An indoor delivery robot needs a puncture-free tyre for its drive wheels. It is bonded to an aluminium drum that tapers from 132 mm diameter at the inboard edge to 130.6 mm, 40 mm further out, and it butts against a flange of 152 mm diameter on the inboard side. The axle stands 82.5 mm above the floor. Each tyre carries 160 N in normal running and 270 N at worst, passes up to 13 N m to the floor, runs at 1 m/s on stone and carpet, and crosses 15 mm sills. Make 4,000 a year.

Grip on stone comes first, and a flat tyre in a corridor is not acceptable, so this is solid natural rubber, pressed in a mould that parts at the middle of the tread.

The outside diameter is 165 mm, from the axle height. The width is the drum's 40 mm. That leaves about 17 mm of rubber, which would ride hard if it were solid. Forty holes of 6.5 mm run straight through on a 147 mm circle. They take out about a sixth of the rubber and let the tread give over small edges.

About 5 mm of rubber stays between neighbouring holes, 5.7 mm above them under the tread, and at least 4.2 mm below them at the bond. The tread's edges are rounded to 4 mm. At the side faces this leaves 1.75 mm above the holes, and 4.4 mm a millimetre further in.

The bond has an easy job: 13 N m at 66 mm radius is 197 N over some 16,500 mm², or 0.012 MPa.

The part in build123d (millimetres):

```python
"""Tyre. z is the axle, pointing outboard, from the middle of the width; the inboard edge lies at z = -20."""

import math
from build123d import *

def bearing(radius, angle):
    """The (x, y) of a point at that radius, by its angle in degrees from -y toward +x."""
    return (radius * math.sin(math.radians(angle)), -radius * math.cos(math.radians(angle)))


CUT = Mode.SUBTRACT
UP = (Align.CENTER, Align.CENTER, Align.MIN)


def rod(d, z0, z1, at=((0, 0),), mode=Mode.ADD):
    with Locations(*[(x, y, z0) for x, y in at]):
        Cylinder(d / 2, z1 - z0, align=UP, mode=mode)


def bore(d, z0, z1, at=((0, 0),)):
    rod(d, z0, z1, at, CUT)


def turned(profile, angle=360, start=0, mode=Mode.ADD):
    """Revolves (radius, z) corners about z, from the angle start."""
    with BuildSketch(Plane.XZ.rotated((0, 0, start))) as section:
        Polygon(*profile, align=None)
    revolve(section.sketch, Axis.Z, angle, mode=mode)


WHEEL_R = 82.5
TYRE_HALF = 20
TYRE_CELLS = 40
DRUM_R = 66
DRUM_DRAFT = 0.7
CELL_R, CELL_D = 73.5, 6.5

h = TYRE_HALF
with BuildPart() as tyre:  # solid rubber with a ring of cells
    turned([(DRUM_R, -h), (WHEEL_R, -h), (WHEEL_R, h), (DRUM_R - DRUM_DRAFT, h)])
    fillet(tyre.edges().filter_by(GeomType.CIRCLE).group_by(SortBy.RADIUS)[-1], 4)
    bore(CELL_D, -h, h, [bearing(CELL_R, k * 360 / TYRE_CELLS) for k in range(TYRE_CELLS)])

result = tyre.part
```
